After a cut, this part takes the burr off the inside edge of copper, brass or aluminium tube, in bores from about 4 to 33 mm, as the tool is circled by hand. It must swivel freely in a plastic bore that narrows from 3.5 to 3.3 mm, with an end wall 15 mm behind the bore's mouth, and a sprung finger there, 0.5 mm wide at its tip, reaches to 1.2 mm from the axis at 12.35 mm and should hold it yet let go to a firm pull. To be stowed it is drawn back 21 mm through a slot 8.6 mm wide and reaching 11.2 mm below the axis, so it may stand at most 20 mm ahead of the mouth; it bears 20 N sideways and a 50 N push, and 50,000 are needed a year.

One edge has to follow every bore, so the blade works like a castor: a crank puts the tip about 9 mm off the swivel axis, and the edge trails round the rim by itself.

It is 3.2 mm wire in O1 tool steel, bent soft through 52 degrees and 45 back, then hardened. The bends have a 5 mm radius, about 1.6 diameters. The tip stands 17.9 mm ahead of the mouth and the wire reaches under 11 mm below the axis, so it passes the slot when it hangs down.

A ball end enters small bores without catching. Face and relief are ground along the wire and meet at 55 degrees.

The shank ends 0.1 mm short of the wall. Its groove is 2.3 mm across with 45 degree flanks, so the finger holds it but rides out under a pull. At the mouth, 20 N sideways at the tip bends it to about 110 MPa, and the 50 N push, 9 mm off the axis, to about 140. The wire is weakest just past the first bend, where the grinding starts and leaves little over half the section: there the two loads reach about 180 and 250 MPa, still far below the yield of hardened O1, which is well over 1000.

CAD program (OpenSCAD, mm):

```openscad
// Blade.

$fn = 96;

BLADE_D = 3.2;
BLADE_BEND_R = 5;
BLADE_CHAMFER = 0.8;
BLADE_END = 14.9;
GROOVE_X = 12.35;
GROOVE_W = 0.9;
GROOVE_D = 2.3;
BLADE_LEGS = [BLADE_END + 3.6, 10.3, 8];
BLADE_BENDS = [52, -45];
// the edge's place in the wire's section, and the slopes that meet there
BLADE_EDGE = [1.45, 0.6];
BLADE_FACE = 5;
BLADE_RELIEF = 60;

eps = 0.01;

// Corners of the blade's centre line, and the headings of the legs between them
shank_way = 180 + BLADE_BENDS[0];
tip_way = shank_way + BLADE_BENDS[1];
knee = [BLADE_END - BLADE_LEGS[0], 0];
throat = knee + BLADE_LEGS[1] * [cos(shank_way), sin(shank_way)];

// Distance from a corner to the start of its bend
function setback(angle) = BLADE_BEND_R * tan(abs(angle) / 2);

// (x, radius) of the groove in the shank; its flanks lie at 45 degrees.
function blade_groove() =
    let (depth = (BLADE_D - GROOVE_D) / 2)
    [
        [GROOVE_X - GROOVE_W / 2 - depth, BLADE_D / 2],
        [GROOVE_X - GROOVE_W / 2, GROOVE_D / 2],
        [GROOVE_X + GROOVE_W / 2, GROOVE_D / 2],
        [GROOVE_X + GROOVE_W / 2 + depth, BLADE_D / 2]
    ];

// Sections have x to the right of the heading and y up.
module straight(corner, heading, start, stop) {
    translate(corner)
        rotate(heading)
            translate([stop, 0, 0])
                rotate([90, 0, -90])
                    linear_extrude(stop - start)
                        children();
}

module bend(corner, heading, angle) {
    left = angle > 0;
    translate(corner)
        rotate(heading)
            translate([-setback(angle), left ? BLADE_BEND_R : -BLADE_BEND_R, 0])
                rotate(left ? -90 : 90 + angle)
                    rotate_extrude(angle = abs(angle))
                        translate([BLADE_BEND_R, 0])
                            mirror([left ? 0 : 1, 0, 0])
                                children();
}

// A section swept from a distance past the knee to a distance past the throat
module bent_line(start, stop) {
    gap = setback(BLADE_BENDS[1]);
    straight(knee, shank_way, start, BLADE_LEGS[1] - gap + eps) children();
    bend(throat, shank_way, BLADE_BENDS[1]) children();
    straight(throat, tip_way, gap - eps, stop) children();
}

module shank() {
    start = knee.x + setback(BLADE_BENDS[0]) - eps;
    profile = [
        [start, 0],
        [start, BLADE_D / 2],
        each blade_groove(),
        [BLADE_END - BLADE_CHAMFER, BLADE_D / 2],
        [BLADE_END, BLADE_D / 2 - BLADE_CHAMFER],
        [BLADE_END, 0]
    ];
    rotate([0, 90, 0])
        rotate_extrude()
            polygon([for (p = profile) [p.y, p.x]]);
}

module round_tip() {
    translate(throat)
        rotate(tip_way)
            translate([BLADE_LEGS[2] - BLADE_D / 2, 0, 0])
                rotate([0, 90, 0])
                    sphere(d = BLADE_D);
}

// face and relief meet in the cutting edge
module ground() {
    edge_x = BLADE_EDGE.x;
    edge_y = BLADE_EDGE.y;
    side = 4.6 / 2;
    // From the first bend to beyond the tip, along which face and relief are ground
    bent_line(2.6, BLADE_LEGS[2] + 1)
        polygon([
            [-side, edge_y - (edge_x + side) * tan(BLADE_FACE)],
            BLADE_EDGE,
            [edge_x - (edge_y + side) / tan(BLADE_RELIEF), -side],
            [side, -side],
            [side, side],
            [-side, side]
        ]);
}

difference() {
    union() {
        shank();
        bend(knee, 180, BLADE_BENDS[0]) circle(d = BLADE_D);
        bent_line(setback(BLADE_BENDS[0]) - eps, BLADE_LEGS[2] - BLADE_D / 2)
            circle(d = BLADE_D);
        round_tip();
    }
    ground();
}
```
